A drone's motor sits sunk in a pod at the end of its arm, and this is the pod's top half, which holds down the motor's plate and guards the motor from knocks and grass. Heights count from the seam plane and distances from the rotor's axis: the plate is 99.6 mm across with its top at 1.5 mm, the turning motor is 87 mm across and its rim reaches up to 29 mm, and the lower half is 104 mm across with a tongue of 101.9 mm that stands 1.5 mm up inside this one. An arm tube with a 44 mm outside and a 41 mm bore ends 56 mm from the axis, rising 3.5° so that its centre line meets the seam plane at 31 mm; thrust is 67 N upward, 134 N in the proof test, outdoors, for 1,200 pods a year.

Thrust lifts the motor plate against this half, so it needs stiffness as well as a good shape. I mould it in glass-filled nylon with a 2 mm wall; the number wanted carries the tool.

Four ribs on the wall come down to the plate's top face. The two toward the arm touch it, but the recess at the seam trims the outer two 0.1 mm short, so those two need glue under their feet. All four then take the lift, together with the glue at the plate's edge. The ribs stay outside the 90 mm mouth, so the 87 mm motor has 1.5 mm of air all round.

The barrel stops 26 mm above the seam, and the motor's rim stands 3 mm out. At the seam a recess 1.6 mm high takes the lower half's tongue with 0.05 mm to spare, which centres the two for gluing. Half of a 40.6 mm stub, 35 mm long, enters the arm tube, and the tube then holds both halves shut.

The part in build123d (millimetres):

```python
"""Pod upper half. x runs outward along the arm: the rotor's axis stands at x = 462, and the seam plane lies at z = 19."""

import math
from functools import cache
from build123d import *

WHEELBASE = 1500
JOINT_X = 288
ARM_D = 44
ARM_RISE = 3.5
ROOT_TO = 120
POD_NECK_X = 406
POD_WALL = 2
LAP = 1.5
POD_STUB_D = 40.6
POD_STUB_L = 35
POD_X = WHEELBASE / 2 - JOINT_X
POD_D, POD_Z, POD_TOP, POD_BOTTOM, POD_BARREL, POD_EDGE, POD_MOUTH = 104, 19, 45, -9, 75, 10, 90
MOTOR_PLATE_T = 3
MOTOR_Z = POD_Z + MOTOR_PLATE_T / 2
CUT = Mode.SUBTRACT


def sin(a):
    return math.sin(math.radians(a))


def cos(a):
    return math.cos(math.radians(a))


def tan(a):
    return math.tan(math.radians(a))


POD_STUB_X, POD_ENTRY = POD_NECK_X - POD_STUB_L, ROOT_TO + POD_Z / tan(ARM_RISE)  # where the tube's axis reaches the pod's equator


def arm_z(x):
    return (x - ROOT_TO) * tan(ARM_RISE)


@cache
def pod_body(inset=0):
    """The barrel, its neck and the stub that the tube rings, as one solid; inset gives the inside."""
    stub = [(POD_STUB_X, POD_STUB_D - 0.6), (POD_STUB_X + 3, POD_STUB_D), (POD_NECK_X, POD_STUB_D)]
    runs = [[(POD_STUB_X, POD_STUB_D), (POD_ENTRY, POD_STUB_D)]] if inset else [stub, [(POD_NECK_X, ARM_D), (POD_ENTRY, ARM_D)]]
    with BuildPart() as pod:
        for rows in runs:
            for x, d in rows:
                with BuildSketch(Plane((x, 0, arm_z(x)), x_dir=(0, 0, 1), z_dir=(1, 0, 0))):
                    Circle(d / 2 - inset)
            loft(ruled=True)
        with BuildSketch(Plane((POD_X, 0, 0), x_dir=(cos(60), sin(60), 0), z_dir=(sin(60), -cos(60), 0))) as section:
            with Locations((0, POD_BOTTOM + inset)):
                Rectangle(POD_D, POD_TOP - POD_BOTTOM - 2 * inset, align=Align.MIN)
            with Locations(Pos(POD_D / 2 - POD_BARREL, POD_Z) * Rot(0, 0, 180)):
                Circle(POD_BARREL - inset, mode=Mode.INTERSECT)
            low, high = section.vertices().sort_by(Axis.X)[-2:].sort_by(Axis.Y)
            fillet(low, POD_EDGE - inset)
            fillet(section.vertices().sort_by_distance(high)[0], POD_WALL + 0.4 - inset)
        revolve(axis=Axis((POD_X, 0, 0), (0, 0, 1)))
    return pod.part


def under_parting(lift=0, margin=30):
    """All that lies under the seam between the pod's halves."""
    x0, x1, deep = POD_STUB_X - margin, POD_X + POD_D / 2 + margin, POD_BOTTOM - margin
    with BuildPart(mode=Mode.PRIVATE) as block:
        with BuildSketch(Plane.XZ):
            Polygon((x0, deep), (x1, deep), (x1, POD_Z + lift), (POD_ENTRY, POD_Z + lift), (x0, arm_z(x0) + lift), align=None)
        extrude(amount=POD_D / 2 + margin, both=True)
    return block.part


def plate_ribs(z, reach):
    """Four ribs on the pod's wall that end on the motor plate at z."""
    with BuildPart(mode=Mode.PRIVATE) as ribs:
        with BuildSketch(Plane.XY.offset(z)):
            with Locations((POD_X, 0)):
                with PolarLocations(POD_MOUTH / 2 + 5.3, 4, 45):
                    Rectangle(10, 1.1)
        extrude(amount=abs(reach), dir=(0, 0, reach), taper=-0.6)
        add(pod_body(POD_WALL / 4), mode=Mode.INTERSECT)
    return ribs.part


@cache
def pod_skin():
    return pod_body() - pod_body(POD_WALL)


recess = pod_body(POD_WALL / 2) & under_parting(LAP + 0.1)
ribs = plate_ribs(MOTOR_Z, POD_TOP - MOTOR_Z)
with BuildPart() as half:
    add(pod_skin())
    add(ribs)
    add(under_parting(), mode=CUT)
    add(recess, mode=CUT)
    with Locations((POD_X, 0, POD_TOP)):
        Cylinder(POD_MOUTH / 2, 4 * POD_WALL, mode=CUT)

result = half.part
```
